A fitter turns this small screw to shift a switch's cam block along a gripper jaw. Datum: the jaw's outer end face, depths inward.

The screw lives in a blind bore 4.6 mm wide and 26 mm deep, and must not stand out of the face. The block is 10 mm long, has an M3 thread right through, and must travel so that its outer end goes from depth 6 to depth 16 mm. The screw turns but must stay where it is lengthwise. For that, a 1.5 mm pin crosses the bore at depth 4.2 mm, with its axis 2 mm to the side of the screw's axis.

It carries no working load, only a screwdriver's torque; the block is locked by other means. Two per gripper make 800 a year. Expect grease and some coolant.

This is a plain turned part, so it is free-cutting steel 11SMnPb30, threaded against the tailstock and blackened.

The head is 4.5 mm across, an easy fit in the 4.6 mm bore, and 4.5 mm long. It stands 1.5 mm below the jaw's face and has a slot 0.6 mm wide for a screwdriver.

A neck 2.3 mm across and 1.8 mm wide runs round the head at the pin. The pin passes it with 0.1 mm to spare, and holds the spindle to 0.3 mm lengthwise.

The M3 thread moves the block 0.5 mm a turn. Behind the head a 1.5 mm relief lets the thread run out. The last 3.5 mm are plain, at 2.3 mm. With the block at its deepest, about 6 mm of thread is still engaged.

CAD program (CadQuery, mm):

```python
"""Spindle. Its head stands on z = 0, at depth 6 in the jaw; its thread points to -z, inward.

ROLL_PIN_X and SPINDLE_X count outward from a point 20 inside the jaw's outer end face.
"""

import cadquery as cq

ROLL_PIN_X = 15.8
SPINDLE_M, SPINDLE_L, SPINDLE_X = 3, 19.5, 14
SPINDLE_HEAD_D, SPINDLE_HEAD_L = 4.5, 4.5
SPINDLE_NECK_D, SPINDLE_NECK_W, SPINDLE_RELIEF_W = 2.3, 1.8, 1.5
SPINDLE_TIP_L = 3.5  # plain, at the neck's diameter
SPINDLE_SLOT_W, SPINDLE_SLOT_H = 0.6, 0.8

head, r, neck, groove = SPINDLE_HEAD_D / 2, SPINDLE_M / 2, SPINDLE_NECK_D / 2, ROLL_PIN_X - SPINDLE_X
tip = SPINDLE_TIP_L - SPINDLE_L

profile = [
    (0, -SPINDLE_L),
    (neck, -SPINDLE_L),
    (neck, tip),
    (r, tip + r - neck),
    (r, -SPINDLE_RELIEF_W),
    (neck, -SPINDLE_RELIEF_W),
    (neck, 0),
    (head, 0),
    (head, groove - SPINDLE_NECK_W / 2),
    (neck, groove - SPINDLE_NECK_W / 2),
    (neck, groove + SPINDLE_NECK_W / 2),
    (head, groove + SPINDLE_NECK_W / 2),
    (head, SPINDLE_HEAD_L),
    (0, SPINDLE_HEAD_L),
]
spindle = cq.Workplane("XZ").polyline(profile).close().revolve(360, (0, 0, 0), (0, 1, 0))

slot = (
    cq.Workplane("XY")
    .workplane(offset=SPINDLE_HEAD_L - SPINDLE_SLOT_H)
    .rect(2 * SPINDLE_HEAD_D, SPINDLE_SLOT_W)
    .extrude(2 * SPINDLE_SLOT_H)
)

result = spindle.cut(slot)
```
